The idler of a crawler track sits on a steel slide that runs inside an aluminium guide tube, 50 × 50 mm outside with a 4.5 mm wall. When the belt jams, the slide presses down on the guide's floor at its mouth with 10 kN. This piece must keep the mouth from spreading.

Only the first 22 mm of the guide, counted from the mouth, stand free; behind them is a plate. A spanner for the tensioning nut needs the space from 8 mm above the guide's top face upward. The guide is welded to its neighbours, and mud and water reach the place. Two a machine make 48 a year.

The guide's two side walls hold its floor up. Over 22 mm of length they offer 2 × 4.5 × 22 = 198 mm², so 10 kN pulls them with 51 MPa before the corners bend. A second tube round the first doubles the wall and halves that.

I saw the collar from 60 × 60 × 4.5 mm tube, 22 mm long, so that it fills the free length. It is 6061-T6, because it is welded all round and this alloy keeps 115 MPa there.

Its inside is 51 mm, so it slips over the guide with 1 mm of play and needs no machining; the weld bridges the gap. Lying on the guide's top face, it rises only 4.5 mm, below the spanner.

The part in FreeCAD (millimetres):

```python
"""Guide collar."""

import FreeCAD as App
import Part
from FreeCAD import Vector

TUBE = 70
TUBE_R = 3
CROSS_X = (380, 1455)
BEAM_X0 = CROSS_X[0] - TUBE / 2
PLATE_T = 8
GUIDE_X0 = 315
COLLAR, COLLAR_L, COLLAR_WALL = 60, BEAM_X0 - PLATE_T - GUIDE_X0, 4.5

collar = Part.makeBox(COLLAR_L, COLLAR, COLLAR, Vector(0, -COLLAR / 2, -COLLAR / 2))
long_edges = [e for e in collar.Edges if e.BoundBox.XLength > COLLAR_L / 2]
collar = collar.makeFillet(TUBE_R, long_edges)

bore = COLLAR - 2 * COLLAR_WALL
collar = collar.cut(Part.makeBox(COLLAR_L + 2, bore, bore, Vector(-1, -bore / 2, -bore / 2)))

result = collar
Part.show(result)
```
